A laser cutter's bed stands on ten short legs of 120 x 120 x 8 mm square steel tube, and each leg needs a closed lower end to which a levelling foot with an M20 stud can be fitted on the leg's axis. Four legs get a foot, locked by a nut from below, and on an uneven floor two diagonal feet may carry the whole loaded machine, 16 kN each. The stud may rise up to 70 mm inside the leg, the floor is an ordinary workshop floor, and 3000 pieces are needed a year.

16 kN arrives at the centre and leaves through the tube walls, so this is a short plate in bending. I cut it 120 mm long from 120 x 20 mm S235 flat bar, so only two edges are sawn and all four lie flush with the leg's sides for welding.

Treated as a strip between wall centres 112 mm apart, the moment is 16,000 x 112 / 4 = 448 N m. Across the hole 100 x 20 mm remains, with a modulus of 6670 mm³, which gives 67 MPa.

The 20 mm thickness also gives the M20 stud one diameter of thread without a welded nut. All ten plates are tapped alike. That keeps one part number, and leaves threads in the other six legs should a site need more feet.

CAD program (FreeCAD, mm):

```python
"""Sole plate."""

import FreeCAD as App
import Part
from FreeCAD import Vector

LEG_TUBE = (120, 120, 8, 12)
SOLE_T = 20
FOOT_THREAD = 20

w, h = LEG_TUBE[:2]
plate = Part.makeBox(w, h, SOLE_T, Vector(-w / 2, -h / 2, 0))
hole = Part.makeCylinder(FOOT_THREAD / 2, SOLE_T + 2, Vector(0, 0, -1))

result = plate.cut(hole)
Part.show(result)
```
